This is the left wall of a tall cabinet, 1,320 mm high between the floor panel and a curved corner piece. Heights are from its foot, depths from its front edge; the body is 400 deep.

- Floor panel and corner: both 25 mm thick, with 34 mm cam bolts pointing into your ends at depths 88 and 344 and dowels (8 mm) at 120 and 312, all 9 mm out from the inner face.
- Deck and two shelves: centred at heights 207, 527 and 847. They hold the cams, you take their bolts and dowels at the same depths.
- Movable shelf: 5 mm pins, 7.5 mm deep, at depths 83 and 344, four heights 32 mm apart from 1,094.5.
- Three hinge plates: 3.5 mm screws reaching 20 mm in, depth 53, 16 above and below heights 312, 787 and 1,262.
- Drawer slide: Euro screws reaching 10 mm in, height 94, depths 55, 183 and 343.
- Back sheet: 4 mm thick, front face at 381, edge 6 mm past your inner face.

It carries a 9 kg door, half of four shelves with 15 kg on each and, when a child climbs on the open drawer, 180 N from the slide. 800 a year, painted with the grain showing.

Almost everything here is a hole pattern, so the board should be flat and easy to bore: ash-veneered MDF, sawn to 1,320 x 400 mm.

The hinge screws set the thickness. They need 21 mm pilots, and 25 mm of board keeps those from showing outside. It also matches the panels at both ends.

Cam pockets are 15 mm across and 13.5 deep, 34 from each end. They open on the inner face, so the outside stays clean with 11.5 mm behind them. Dowel bores in the ends are 24 deep. Those for deck and shelves go 12 deep into the face.

Pin holes are 9.5 deep, for pins that need 7.5. The slide's pilots are 5 mm and 12 deep.

A groove 4.8 x 8 mm runs the full height for the back, with 2 mm of play beyond the sheet's edge.

The model, in CadQuery:

```python
"""Left side."""

import cadquery as cq

DEPTH = 400
FRAME = 25  # sides, corners, top and bottom
SIDE_H = 1320
BOARD = 18  # deck and shelves, of veneered plywood, as MDF would creep over this span
SHELF_D = 335
SHELF_PITCH, FIXED_SHELVES = 320, 2  # four shelves with the deck and the adjustable one
NOTCH_DEPTH = 3
SYSTEM_PITCH, SYSTEM_SETBACK = 32, 37  # 32 mm cabinet system, for shelf pins and hinge plates
PIN_STEPS = (-2, -1, 0, 1)
BACK_Y = 381
GROOVE_W = 4.8
GROOVE_D = 8
LEG_H = 150
PAD_T = 3
GAP, REVEAL = 2, 6  # round the fronts; between doors and drawers
DOOR_T = 16
FRONT_H = 202
BOX_H = 168
BOX_LIFT = 10
CAM_D, CAM_SETBACK = 15, 34  # 15 mm cam on a 34 mm bolt
CAM_AXIS = 9
CAM_POCKET = 13.5
BOLT_HOLE, BOLT_PILOT = 8, 5
CAM_Y, DOWEL_Y = (88, 344), (120, 312)
DOWEL_D = 8
FACE_BORE = 12
EDGE_BORE = 24
PIN_D, PIN_BORE = 5, 9.5
PILOT = {3: 2.1, 3.5: 2.5, 4: 2.8, 6.3: 5}  # by screw size
PILOT_L = {"plate": 21, "cup": 13, "strike": 11.5, "rail": 12, "catch": 14, "strap": 19, "back": 22, "drawer": 20}
HINGE_Z = (490, 965, 1440)
RAIL_HOLE_X = (37, 165, 325)
EURO_D = 6.3
BASE_Z = PAD_T + LEG_H
FLOOR_Z = BASE_Z + FRAME
DOOR_Z = FLOOR_Z + GAP + FRONT_H + REVEAL
SLIDE_Y = DOOR_T + GAP
DECK_Z = DOOR_Z - REVEAL / 2  # heights of deck and shelves are to mid-thickness
SHELF_Z = [DECK_Z + n * SHELF_PITCH for n in range(1, FIXED_SHELVES + 1)]
TOP_SHELF_Z = SHELF_Z[-1] + SHELF_PITCH
BOX_Z = FLOOR_Z + BOX_LIFT + BOX_H / 2
PIN_Y = (BACK_Y - SHELF_D + SYSTEM_SETBACK, BACK_Y - SYSTEM_SETBACK)
PIN_Z = TOP_SHELF_Z + NOTCH_DEPTH - (BOARD + PIN_D) / 2


def bore(body, d, depth, spots):
    """Holes in the inner face, at (y, z) with z from the cabinet's foot."""
    points = [(y, z - FLOOR_Z) for y, z in spots]
    return body.copyWorkplane(cq.Workplane("YZ")).pushPoints(points).hole(d, depth)


def end_bore(body, d, depth, ys):
    """Holes in the bottom and top ends."""
    points = [(-CAM_AXIS, y) for y in ys]
    for z, inward in ((0, 1), (SIDE_H, -1)):
        end = cq.Workplane("XY", origin=(0, 0, z))
        body = body.copyWorkplane(end).pushPoints(points).circle(d / 2).cutBlind(inward * depth)
    return body


side = (
    cq.Workplane("XY")
    .box(FRAME, DEPTH, SIDE_H, centered=False)
    .translate((-FRAME, 0, 0))
    .cut(
        cq.Workplane("XY")
        .box(2 * GROOVE_D, GROOVE_W, SIDE_H, centered=(True, False, False))
        .translate((0, BACK_Y, 0))
    )
)

# holes for the fittings
cam_z = (FLOOR_Z + CAM_SETBACK, FLOOR_Z + SIDE_H - CAM_SETBACK)
side = bore(side, CAM_D, CAM_POCKET, [(y, z) for y in CAM_Y for z in cam_z])
side = end_bore(side, BOLT_HOLE, CAM_SETBACK, CAM_Y)
side = end_bore(side, DOWEL_D, EDGE_BORE, DOWEL_Y)

levels = (DECK_Z, *SHELF_Z)
side = bore(side, BOLT_PILOT, FACE_BORE, [(y, z) for y in CAM_Y for z in levels])
side = bore(side, DOWEL_D, FACE_BORE, [(y, z) for y in DOWEL_Y for z in levels])

side = bore(side, PIN_D, PIN_BORE, [(y, PIN_Z + n * SYSTEM_PITCH) for y in PIN_Y for n in PIN_STEPS])
side = bore(
    side,
    PILOT[3.5],
    PILOT_L["plate"],
    [(DOOR_T + SYSTEM_SETBACK, z + h * SYSTEM_PITCH / 2) for z in HINGE_Z for h in (-1, 1)],
)
side = bore(side, PILOT[EURO_D], PILOT_L["rail"], [(SLIDE_Y + x, BOX_Z) for x in RAIL_HOLE_X])

result = side
```
